The foot joins a robot arm to its pedestal. Heights are from the pedestal's face; 300 a year.

- Below: six M10 threads on a 210 mm circle, at 30° and every 60°; 8 mm pins at 0° and 180° on that circle; a 110 mm opening for the plug.
- Above: the first joint's 146 mm spigot rests at 86.3, with the foot's rim at 106.3. It has twelve cone seats for M10 set screws at 96.6, at 15° and every 30°, and a 5 mm dowel 67.25 mm out at 0°.
- A rubber band, 20 mm wide, covers the screws on a 181.6 mm seat. Under it a light ring, 192 mm outside and 14 mm high, is glued on over an LED strip 7 mm high and 2 mm thick, whose leads come from inside the arm.
- A panel socket screws in from below with an M25 x 1.5 thread, 5 mm long and without a nut, and reaches 22 mm down; a vent needs M12 x 1.5.
- Loads: 1500 Nm bending, 810 Nm twist. The arm's inside stays sealed from condensation.

Nearly every surface is round, so the foot is turned from 6061-T6 bar, then drilled and pocketed on the mill. At 300 a year a casting would save metal but would still need all these seats machined.

The base is 245 mm across with a 16 mm rim. Its outside sweeps in to 192 mm under the light ring. Six pockets, 24 mm wide, give room for screw heads and washers, and at their thinnest leave 4 mm of wall to the hollow inside. Bending loads each screw with about 1500 / (6 x 0.105 / 2) = 4.8 kN, which is little for M10.

A 5 mm web at 58 to 63 mm closes the arm. It carries socket and vent, and leaves depth for the plug below. The socket's hole is bored 23.5 mm and tapped M25 x 1.5 through the web, as in a plain 25 mm bore its thread would neither hold nor seal. A parallel thread alone isn't airtight, so the socket goes in with thread sealant. Its shoulder is kept free of sealant, as it bonds the arm to the cable's screen through the web's bare metal.

One pin has a reamed hole and the other a radial slot, so they can't fight each other. The set screws sit at 96.3, 0.3 mm under their seats, and so pull the spigot down onto its floor. A 3 mm deep groove takes the LED strip.

The part in build123d (millimetres):

```python
"""Foot. One pin locates it in a reamed hole, the other clocks it in a slot."""

import math
from dataclasses import dataclass, replace
from build123d import *

SHOULDER_HEIGHT = 236.3
UPPER_ARM_OFFSET = 260
PITCH = {3: 0.5, 4: 0.7, 5: 0.8, 6: 1, 8: 1.25, 10: 1.5, 16: 2}
CLEARANCE = {3: 3.4, 4: 4.5, 5: 5.5, 6: 6.6, 8: 9, 10: 11, 12: 14, 16: 18}
LEAD_IN = 0.5
SLIP = 0.12
SEAM = 2  # between a housing's mouth and the next link
BAND_T = 1.2
BOSS_H = 6  # cable boss of an output flange
TUBE_BEARING_W = 4
NUT_H = 4.5
SHIELD_T = 9.5
STANDOFF_H = 10
BOARD_T = 1.6
SHAFT_END = 4.5
GEAR_EFFICIENCY = (0.75, 0.5)  # warm, cold
TOP_EMF = 42  # volts peak between two phases at a joint's top speed: what the motors are wound for


@dataclass(frozen=True)
class Encoder:
    """A magnetic nonius ring and its reader, whose pole width fixes the tracks"""
    reader: str
    pole: float
    rows: float  # from the master track in to the nonius track
    pairs: int  # of poles on the master track: 16, 32 or 64
    inside: float
    outside: float

    @property
    def master_r(self):
        return self.pairs * self.pole / math.pi

    @property
    def reader_r(self):
        return self.master_r - self.rows / 2


MU150 = ("iC-MU150", 1.5, 3.6)
MU200 = ("iC-MU200", 2, 4)


@dataclass(eq=False)
class Size:
    """A joint size. Heights run along the axis from the housing's mouth inward."""
    name: str
    d: float  # outside
    band: float  # width of the band, and depth of the socket under it
    wall: float
    gear: int  # catalogue size of the strain wave gear
    ratio: int  # as sold; with the flexspline held and the ring as output, the motor makes one turn more
    gear_d: float
    spline_d: float
    pitch_d: float
    fixed_circle: float
    output_circle: float
    ring: tuple  # outer ring from, to
    brim: float  # back of the flexspline
    seat: float  # shoulder in the housing
    wave_w: float
    seal_w: float
    spigot_d: float
    ledge: float  # width of a socket's floor
    count: int  # radial screws
    screw: int
    lengths: tuple  # gear screws, keeper screws, output screws
    radial: tuple  # countersunk screws at a tube: thread, length
    wedge: tuple  # cone-point set screws at an output flange: thread, length
    dowel: int
    tube_seat: float
    tube_spigot_wall: float
    carrier_d: float
    stator_d: float
    rotor_d: float
    stack: float
    turns: float  # height of the end turns
    shield_screw: int
    notch: float  # width of the way for the motor leads
    bearing: tuple  # name, bore, outside
    shaft: tuple  # bore, seal land, rotor seat, collar
    cable_tube: tuple  # bore, outside
    tube_bearing: tuple  # name, bore, outside
    bundle: float  # of the bus wires in the cable tube
    clutch: tuple  # on the shaft: seat of the brake star, across its flats, thread of the nut
    star_t: float
    star_top: float  # above the end turns
    tooth_w: float  # of the star
    washer: tuple  # between star and disc spring: outside of both, thickness
    spring_h: float  # as fitted
    brake: tuple  # radius of the pin's place, pin, nose thread, solenoid across, solenoid high
    nose_pitch: float
    encoders: tuple  # of the motor, of the output
    heat_block: tuple  # under the bridge: x, y, long, wide
    board_d: float
    ratings: tuple  # lasting and peak torque, speed
    grams: tuple  # gear, stator, rotor, solenoid
    floor_sink: float = 2  # of the carrier's floor, under the housing's shoulder
    holding: float = 0  # torque at standstill that the motor holds for long, where that is more than the gear's lasting torque

    def __post_init__(self):
        self.r = self.d / 2
        self.gear_bore = self.gear_d + SLIP
        self.socket_floor = -SEAM - self.band
        self.floor = self.seat - self.floor_sink
        self.stack_from = self.floor + 1 + self.turns
        self.stack_to = self.stack_from + self.stack
        self.star = self.stack_to + self.turns + self.star_top - self.star_t
        self.nut = self.star + self.star_t + self.washer[1] + self.spring_h
        self.shield = self.nut + NUT_H + 0.5
        self.shield_top = self.shield + SHIELD_T
        self.board = self.shield_top + STANDOFF_H
        self.tube_from = self.socket_floor - BOSS_H + 2
        self.tube_to = self.board + BOARD_T + 1.4
        self.tube_step = self.shield_top + SHAFT_END - TUBE_BEARING_W
        self.shield_seat = max(self.stator_d + 3, 2 * self.brake[0] + self.brake[2] + 2)  # clears the stator, and leaves a wall beside the solenoid's thread
        self.shield_circle = (self.carrier_d + self.shield_seat) / 2
        self.wave_seat = self.bearing[1] + 2
        self.hub_seat = self.bearing[1] - 1
        self.motor_torques = [max(torque, self.holding) / (self.ratio + 1) / share for torque, share in zip(self.ratings, GEAR_EFFICIENCY)]
        self.kt = math.sqrt(1.5) * TOP_EMF / math.radians(self.ratings[2] * (self.ratio + 1))
        self.amps = round(self.motor_torques[0] / self.kt)


LARGE = Size("Large", d=184, band=20, wall=5, gear=40, ratio=120, gear_d=170, spline_d=135, pitch_d=102, fixed_circle=158, output_circle=122,
             ring=(19, 46), brim=51, seat=61, wave_w=17, seal_w=8, spigot_d=146, ledge=11, count=12, screw=6, lengths=(55, 40, 25),
             radial=(6, 16), wedge=(10, 20), dowel=5, tube_seat=170, tube_spigot_wall=10, carrier_d=144, stator_d=124, rotor_d=76,
             stack=34, turns=7, shield_screw=4, notch=16, bearing=("6808", 40, 52), shaft=(28, 45, 48, 60), cable_tube=(22.3, 26.9),
             tube_bearing=("6705", 25, 32), bundle=6, clutch=(48, 46, 45), star_t=1.5, star_top=5, tooth_w=18, washer=(70, 1), spring_h=1.7, brake=(43, 8, 12, 20, 24),
             nose_pitch=1, encoders=(Encoder(*MU150, 64, 50, 64.5), Encoder(*MU200, 32, 25, 44.5)), heat_block=(-5, 44, 36, 16), board_d=116,
             ratings=(586, 802, 120), grams=(5100, 2700, 750, 50))


@dataclass(eq=False)
class Housing:
    """An elbow-shaped casting. Its mouth lies on z = 0, and its side port points along x at height length."""
    size: Size
    length: float
    port: float
    blend: float  # radius in the crook
    opening: float  # radius of the hole under the cap
    cap: float = 0  # a cap over the outer corner: its distance from the crossing of the axes
    lid: float = 0  # or a sloping lid of this height
    tube: bool = False  # the port is a spigot for a tube, else a socket for an output flange
    drive: bool = True  # the mouth takes a drive, else an output flange
    belly: float = 0  # by which the bend swells between its two ends, on the radius


BASE_HOUSING = Housing(LARGE, 128, UPPER_ARM_OFFSET - SEAM - 128, 14, 78, lid=18)
FOOT_D, FOOT_RIM, FOOT_CIRCLE, FOOT_POCKET = 245, 16, 210, 24
FOOT_H = SHOULDER_HEIGHT - BASE_HOUSING.length - SEAM
FOOT_WEB, VENT_AT, PIN_SLOT = (58, 63), (0, -35), 11
LIGHT_D, LIGHT_H = 192, 14
LIGHT_Z = FOOT_H - LARGE.band - LIGHT_H
LED_W, LED_DEPTH = 8, 3
X = Vector(1, 0, 0)
Z = Vector(0, 0, 1)


def frame(origin, x, z):
    return Plane(origin=origin, x_dir=x, z_dir=z).location


def polar(r, angle, z=0.0):
    return Vector(r * math.cos(math.radians(angle)), r * math.sin(math.radians(angle)), z)


def spaced(count, shift=0.0):
    """Angles round a circle, shifted by a share of their pitch."""
    return [360 / count * (k + shift) for k in range(count)]


@dataclass
class ArcTo:
    """In a profile: an arc from the corner before. A positive radius turns clockwise, with r to the right and z up."""
    r: float
    z: float
    radius: float


def corners(profile):
    """A turned profile of (r, z), (r, z, chamfer) and ArcTo, as (r, z, radius of the arc that ends there)."""
    flat = [Vector(p.r, p.z) if isinstance(p, ArcTo) else Vector(*p[:2]) for p in profile]
    out = []
    for k, (p, here) in enumerate(zip(profile, flat)):
        if isinstance(p, ArcTo) or len(p) == 2:
            out.append((here.X, here.Y, p.radius if isinstance(p, ArcTo) else 0))
        else:
            ends = [here + (near - here).normalized() * p[2] for near in (flat[k - 1], flat[(k + 1) % len(flat)])]
            out += [(end.X, end.Y, 0) for end in ends]
    return out


def half_section(profile):
    points = corners(profile)
    with BuildSketch(Plane.XZ, mode=Mode.PRIVATE) as section:
        with BuildLine():
            for a, b in zip(points[-1:] + points, points):
                if b[2]:
                    RadiusArc(a[:2], b[:2], b[2])
                else:
                    Line(a[:2], b[:2])
        make_face()
    return section.sketch


def turned(profile):
    with BuildPart(mode=Mode.PRIVATE) as part:
        revolve(half_section(profile), Axis.Z)
    return part.part


@dataclass
class Holes:
    """Like holes. Each place lies on the surface, with z pointing out of it; depth is that of the full diameter."""
    name: str
    places: list
    d: float
    depth: float
    kind: str = "drill"  # or "tap", "ream"
    through: bool = False
    counterbore: tuple = ()  # diameter, depth
    countersink: float = 0
    pitch: float = 0  # if not coarse

    @property
    def lead(self):
        return self.pitch or PITCH[self.d]

    @property
    def drill(self):
        return round(self.d - 0.2, 1) if self.kind == "ream" else round(self.d - self.lead, 2) if self.kind == "tap" else self.d

    @property
    def drill_depth(self):
        return self.depth + (0 if self.through or self.kind == "drill" else 1 if self.kind == "ream" else 3 * self.lead)

    def cutter(self):
        r, core, over = self.d / 2, self.drill / 2, 0.5
        mouth = [(r, over)]
        if self.counterbore:
            wide, deep = self.counterbore
            mouth = [(wide / 2, over), (wide / 2, -deep), (r, -deep)]
        if self.countersink:
            mouth = [(self.countersink / 2 + over, over), (r, r - self.countersink / 2)]
        if self.through:
            end = [(r, -self.depth - over), (0, -self.depth - over)]
        else:
            end = [(r, -self.depth), (core, -self.depth)] * (self.kind != "drill") + [(core, -self.drill_depth), (0, -self.drill_depth - 0.6 * core)]
        return turned([(0, over), *mouth, *end])


def bores(*patterns):
    """The solids that these holes take away."""
    return [cutter.moved(place) for holes in patterns for cutter in [holes.cutter().solid()] for place in holes.places]


def circle(d, z, angles, way=1):
    """Places on a screw circle that face up (way 1) or down (-1)."""
    return [frame(polar(d / 2, a, z), X, Z * way) for a in angles]


def radial(r, z, angles):
    return [frame(polar(r, a, z), Z, polar(1, a)) for a in angles]


def spots(points, z, way=1):
    return [frame((x, y, z), X, Z * way) for x, y in points]


def moved(holes, place):
    return replace(holes, places=[place * p for p in holes.places])


def radial_angles(s):
    return spaced(s.count, 0.5)


def dowel_place(s, way):
    return circle(s.spigot_d - s.ledge - 0.5, s.socket_floor, [0], way)


def wedge_screw_holes(s):
    """Tapped, under a band, in a socket whose face is z = 0. The screws' cones press the output flange on the socket's floor with about 70 kN:
    the seat opens only at 2300 Nm, and friction and cones together carry the torque, without play."""
    r = s.r - BAND_T
    return Holes("set screws", radial(r, -s.band / 2, radial_angles(s)), s.wedge[0], r - s.spigot_d / 2, "tap", True)


def foot_profile():
    """The web is bored 23.5, for the socket's thread."""
    s, (under, over) = LARGE, FOOT_WEB
    groove, led, floor, way = s.r - BAND_T, LIGHT_Z + (LIGHT_H - LED_W) / 2, FOOT_H - s.band, s.spigot_d / 2 - s.ledge
    return [(11.75, under), (86, under, 4), (89, FOOT_RIM), (95, 0), (FOOT_D / 2, 0, 1), (FOOT_D / 2, FOOT_RIM), ArcTo(LIGHT_D / 2, LIGHT_Z, 90), (groove, LIGHT_Z),
            (groove, led), (groove - LED_DEPTH, led), (groove - LED_DEPTH, led + LED_W), (groove, led + LED_W), (groove, FOOT_H, LEAD_IN),
            (s.spigot_d / 2, FOOT_H, LEAD_IN), (s.spigot_d / 2, floor), (way, floor), (way, over), (11.75, over)]


FOOT_ANGLES, FOOT_PIN_ANGLES = spaced(6, 0.5), (0, 180)


def foot_holes():
    s = LARGE
    return [Holes("foot screws", circle(FOOT_CIRCLE, 0, FOOT_ANGLES, -1), CLEARANCE[10], FOOT_RIM, through=True),
            Holes("locating pin", circle(FOOT_CIRCLE, 0, FOOT_PIN_ANGLES[:1], -1), 8.02, 10, "ream"),
            moved(Holes("dowel", dowel_place(s, 1), s.dowel + 0.1, s.dowel + 3), Pos(0, 0, FOOT_H + SEAM)),
            moved(wedge_screw_holes(s), Pos(0, 0, FOOT_H)),
            Holes("light ring leads", radial(s.r - BAND_T - LED_DEPTH, LIGHT_Z + LIGHT_H / 2, [90]), 6, 27, through=True),
            Holes("vent", spots([VENT_AT], FOOT_WEB[1]), 12, FOOT_WEB[1] - FOOT_WEB[0], "tap", True, pitch=1.5),
            Holes("base socket", spots([(0, 0)], FOOT_WEB[1]), 25, FOOT_WEB[1] - FOOT_WEB[0], "tap", True, pitch=1.5)]  # like all threads here, drawn at full diameter


pin = foot_holes()[1]
with BuildPart() as foot:
    revolve(half_section(foot_profile()), Axis.Z)
    with BuildSketch(Plane.XY.offset(FOOT_RIM)):
        with PolarLocations(FOOT_CIRCLE / 2 + 15, len(FOOT_ANGLES), FOOT_ANGLES[0]):
            SlotCenterToCenter(30, FOOT_POCKET)
    extrude(amount=FOOT_H, mode=Mode.SUBTRACT)
    with BuildSketch():
        with Locations(polar(FOOT_CIRCLE / 2, FOOT_PIN_ANGLES[1])):
            SlotOverall(PIN_SLOT, pin.d)
    extrude(amount=pin.depth, mode=Mode.SUBTRACT)
    add(bores(*foot_holes()), mode=Mode.SUBTRACT)

result = foot.part
```
